This part hooks a log grapple's boom onto a mini loader's hitch, which takes a mount 597 mm wide between side cheeks and 235 mm high over all, and has a top edge that takes a 45° hook and two latch pins 348 mm apart, 72 mm behind the front face. The cheeks are 6.35 mm plates reaching 53 mm back from that face, and the boom and a cross beam are welded to the front. A doubled load of 7.6 kN hangs 814 mm ahead of the face, outdoors in mud; we need 300 a year.

The load tips the mount forward with 7.6 kN × 0.814 m = 6.2 kN m. Over about 0.2 m of height that is a 31 kN pull on the hook, so the hook has to run the full width: 31,000 / 597 = 52 N per mm.

One 6.35 mm S355 sheet, laser cut and bent twice, gives foot, upright and hook without a weld in the load path. The upright is 610 mm wide, which is 597 mm plus two cheeks. The top bends through 135° and leaves a 32 mm lip at 45°. The foot reaches 100 mm back. Behind the cheeks it narrows to 436 mm, with 30 mm coves in the corners so that no sharp notch starts a crack.

The latch slots are 36 × 22 mm, long across the mount, and leave 17 mm of plate to the foot's rear edge. After welding the plate is painted.

The part in CadQuery (millimetres):

```python
"""Mount plate. y runs forward from the foot's rear edge, so the front face is at y = 100; z runs up from the foot's underside."""

from math import cos, radians, sin
import cadquery as cq

PLATE = 6.35
BEND_R = 8
MOUNT_W, MOUNT_H = 610, 235
LIP_L, LIP_BEND = 32, 135
FOOT_L, FOOT_W, FOOT_CORNER, FOOT_COVE = 100, 436, 12, 30
CHEEK_L = 53
LATCH_PITCH, LATCH_Y, LATCH_SLOT = 348, 72, (36, 22)

MOUNT_R = BEND_R + PLATE
BEND_Y = FOOT_L - MOUNT_R
FOOT_BEND_Z, LIP_BEND_Z = MOUNT_R, MOUNT_H - MOUNT_R


def bend_point(z, radius, angle, run=0):
    """The (y, z) point at an angle round the bend centred at height z, then run along the tangent."""
    a = radians(angle)
    return (BEND_Y + radius * cos(a) - run * sin(a), z + radius * sin(a) + run * cos(a))


# side profile: foot, wall and lip
mount = (
    cq.Workplane("YZ")
    .moveTo(0, 0)
    .lineTo(BEND_Y, 0)
    .threePointArc(bend_point(FOOT_BEND_Z, MOUNT_R, -45), (FOOT_L, FOOT_BEND_Z))
    .lineTo(FOOT_L, LIP_BEND_Z)
    .threePointArc(
        bend_point(LIP_BEND_Z, MOUNT_R, LIP_BEND / 2),
        bend_point(LIP_BEND_Z, MOUNT_R, LIP_BEND),
    )
    .lineTo(*bend_point(LIP_BEND_Z, MOUNT_R, LIP_BEND, LIP_L))
    .lineTo(*bend_point(LIP_BEND_Z, BEND_R, LIP_BEND, LIP_L))
    .lineTo(*bend_point(LIP_BEND_Z, BEND_R, LIP_BEND))
    .threePointArc(
        bend_point(LIP_BEND_Z, BEND_R, LIP_BEND / 2),
        (FOOT_L - PLATE, LIP_BEND_Z),
    )
    .lineTo(FOOT_L - PLATE, FOOT_BEND_Z)
    .threePointArc(bend_point(FOOT_BEND_Z, BEND_R, -45), (BEND_Y, PLATE))
    .lineTo(0, PLATE)
    .close()
    .extrude(MOUNT_W / 2, both=True)
)

# narrow the foot behind the cheeks
shoulder = FOOT_L - CHEEK_L
notch_w = (MOUNT_W - FOOT_W) / 2
notch_x = (MOUNT_W + FOOT_W) / 4
notches = (
    cq.Workplane("XY")
    .pushPoints([(-notch_x, shoulder / 2), (notch_x, shoulder / 2)])
    .rect(notch_w, shoulder)
    .extrude(PLATE)
)
mount = mount.cut(notches)
mount = (
    mount.edges("|Z")
    .filter(lambda e: e.Center().y < 1)
    .fillet(FOOT_CORNER)
)
mount = (
    mount.edges("|Z")
    .filter(lambda e: abs(e.Center().y - shoulder) < 1 and abs(e.Center().x) < FOOT_W / 2 + 1)
    .fillet(FOOT_COVE)
)

# latch slots
slots = (
    cq.Workplane("XY", origin=(0, FOOT_L - LATCH_Y, 0))
    .rarray(LATCH_PITCH, 1, 2, 1)
    .slot2D(*LATCH_SLOT)
    .extrude(PLATE)
)

result = mount.cut(slots)
```
